- Main inductor of an RF matching network at 13.56 MHz, in an earthed case.
- About 3 µH in the shut case, measured from a tap three quarters of a turn in to the output end. The walls take off up to a fifth of the free-air value.
- Datum: the output post's axis at floor level; x across the case, to the right as seen from the front; y forward.
- Output post at (0, 0); front post at x 165, y 108. Each has an M5 thread upward and a landing 32 mm above the floor.
- The cover is 140 mm above the floor and the rear panel 30 mm behind the datum. Keep the winding 15 mm from both.
- 31.6 A rms, from 1 kW into the lowest load of 1 ohm; about 0.8 kV rms between turns.
- An insulating comb will carry the turns from below. Fan air flows along x.
- Quantity: 200 a year.

Tube suits this job: the current uses only the skin, and a round surface holds off corona. I take 8 mm copper tube with a 1.5 mm wall, stiff enough to stand between two posts and a comb.

A mean diameter of 84 mm leaves 18.5 mm to the cover. Eleven turns at 15 mm pitch span the 165 mm between the posts and leave 7 mm of air between turns. From the tap, 10.25 turns give about 3.8 µH by Wheeler's formula, or 3 µH after the walls' share.

The 2.7 m of tube after the tap has about 0.1 ohm and loses 100 W at full current, before crowding between turns, so it needs the fan.

The tube is wound on a mandrel. Both ends leave straight, and their last 22 mm are pressed flat to 3 mm and pierced 5.5 mm for the posts' screws. They are brazed tight so that no plating bath gets in, then the coil is silver plated.

CAD program (build123d, mm):

```python
"""Coil.

The origin is on the winding's axis, at the front post's end: x 165, y 38 and 75.5 above the floor in the brief's terms.
Here z runs along the axis toward the output post, x points down and y forward.
"""

import math
from build123d import *

PANEL_T = 4
DIVIDER_Y = 78
CLEAR = {3: 3.4, 4: 4.5, 5: 5.5}
CAP_Y = DIVIDER_Y + 69
C2_L = 115
POST_BACK = 20
TUBE, TUBE_WALL, LUG_L, LUG_END = 8, 1.5, 22, 8
COIL_Y = 352
C2_POST_Y = CAP_Y + C2_L + POST_BACK
JACK_POST_Y = 390
COIL_D, COIL_TURNS, COIL_PITCH = 84, 11, 15
COIL = dict(d=COIL_D, turns=COIL_TURNS, pitch=COIL_PITCH, leg=COIL_Y - C2_POST_Y + LUG_END)
REAR_LEG = JACK_POST_Y - COIL_Y + LUG_END
UP = Rot()
FRONT = Rot(90, 0, 0)
ON_BASE = (Align.CENTER, Align.CENTER, Align.MIN)


def holes(at, places, d, depth=PANEL_T):
    """Holes at places of the product, in the piece that stands at `at`."""
    with Locations(*[at.inverse() * p for p in places]):
        Hole(d / 2, depth)


def disc(d, z0, z1, mode=Mode.ADD):
    with Locations((0, 0, z0)):
        Cylinder(d / 2, z1 - z0, align=ON_BASE, mode=mode)


def coil_leg(length):
    """Straight tube along z; its end is pressed flat, pierced and brazed tight, so that no plating bath gets in."""
    flat, neck = length - LUG_L, length - LUG_L - 1.2 * TUBE
    with BuildPart() as leg:
        disc(TUBE, 0, neck)
        with BuildSketch(Plane.XY.offset(neck)):
            Circle(TUBE / 2)
        with BuildSketch(Plane.XY.offset(flat)) as lug:
            SlotOverall(math.pi * (TUBE - TUBE_WALL) / 2 + TUBE_WALL, 2 * TUBE_WALL)
        loft()
        extrude(lug.sketch, LUG_L)
        disc(TUBE - 2 * TUBE_WALL, 0, neck, Mode.SUBTRACT)
        holes(UP, [Pos(0, 0, length - LUG_END) * FRONT], CLEAR[5])
    return leg.part


def wound(d, turns, pitch, leg):
    with BuildPart() as coil:
        with BuildLine():
            Helix(pitch, turns * pitch, d / 2, lefthand=True)
        with BuildSketch(Plane.XZ), Locations((d / 2, 0)):
            Circle(TUBE / 2)
            Circle(TUBE / 2 - TUBE_WALL, mode=Mode.SUBTRACT)
        sweep(is_frenet=True)
        for length, z, way in ((leg, 0, 1), (REAR_LEG, turns * pitch, -1)):
            add(Plane((d / 2, 0, z), (0, 0, 1), (0, way, 0)).location * coil_leg(length))
    return coil.part


result = wound(**COIL)
```
